This spacer sits between a bearing and the turret plate above it, in a tabletop robot arm. It presses on the bearing's outer ring and sets the plate's height. Datum: the turning axis and the bearing's top face.

- The plate's underside must lie 6 mm above the bearing.
- The bearing's outer ring is 52 mm across; its land begins at 48.6 mm.
- An acrylic housing, 70 mm across, surrounds the bearing, level with its top face. The spacer beds on it too, and the bolts clamp the two together.
- A fixed flange, 43 mm across, rises 1.3 mm inside.
- Four M3 bolts at 30 mm radius, at 45° to the arm's direction, pass through.
- The base servo hangs 2.5 mm below the plate. It is 20 mm wide and reaches 30.5 mm behind the axis. Two 8 mm bolt heads, 3.1 mm deep, sit 35 mm behind the axis and 5 mm to each side.
- The cutter's smallest hole is 0.7 of the sheet's thickness.
- Tilting moment 2.4 N m; 300 a year.

A closed ring would run into the servo, which reaches 30.5 mm back at the same height. The ring is therefore opened at the rear into a C.

Its gap is 23 mm, which leaves 1.5 mm on each side of the 20 mm case and more than 6 mm to the bolt heads. The rounded ends stop just past the rear bolts, so all four still clamp through plastic.

It is laser-cut from 6 mm acrylic, which gives the plate's height directly. The 48 mm bore lets it cover the full width of the outer ring's land, except at the gap, and clears the fixed flange by 2.5 mm. The outside is 70 mm.

In 6 mm sheet the cutter's limit is 4.2 mm, so the holes for the M3 bolts are 4.3 mm. They needn't locate anything.

The part in CadQuery (millimetres):

```python
"""C-ring. Bears on the outer ring; its gap clears the base servo's tail."""

from math import acos, cos, degrees, radians, sin
import cadquery as cq

THICK = 5
C_RING_HOLE = 4.3
HORN_FACE = 17
BEARING_W = 7
RING_OD = 70
RING_LIP_D = 48
RING_BOLT_R = 30
C_GAP = 23
HORN_FLOAT = 1
C_RING_T = HORN_FACE + HORN_FLOAT - BEARING_W - THICK

width, middle = (RING_OD - RING_LIP_D) / 2, (RING_OD + RING_LIP_D) / 4
end = degrees(acos(-(C_GAP + width) / 2 / middle)) - 90
c, s = cos(radians(180 - end)), sin(radians(180 - end))
outer, inner = RING_OD / 2, RING_LIP_D / 2

# Tips of the rounded ends, half a width beyond the ends of the middle arc
tip_x, tip_y = middle * c - width / 2 * s, middle * s + width / 2 * c

result = (
    cq.Workplane("XY")
    .moveTo(outer * c, -outer * s)
    .threePointArc((outer, 0), (outer * c, outer * s))
    .threePointArc((tip_x, tip_y), (inner * c, inner * s))
    .threePointArc((inner, 0), (inner * c, -inner * s))
    .threePointArc((tip_x, -tip_y), (outer * c, -outer * s))
    .close()
    .extrude(C_RING_T)
    .faces(">Z")
    .workplane(origin=(0, 0, 0))
    .polarArray(RING_BOLT_R, 45, 360, 4)
    .hole(C_RING_HOLE)
)
```
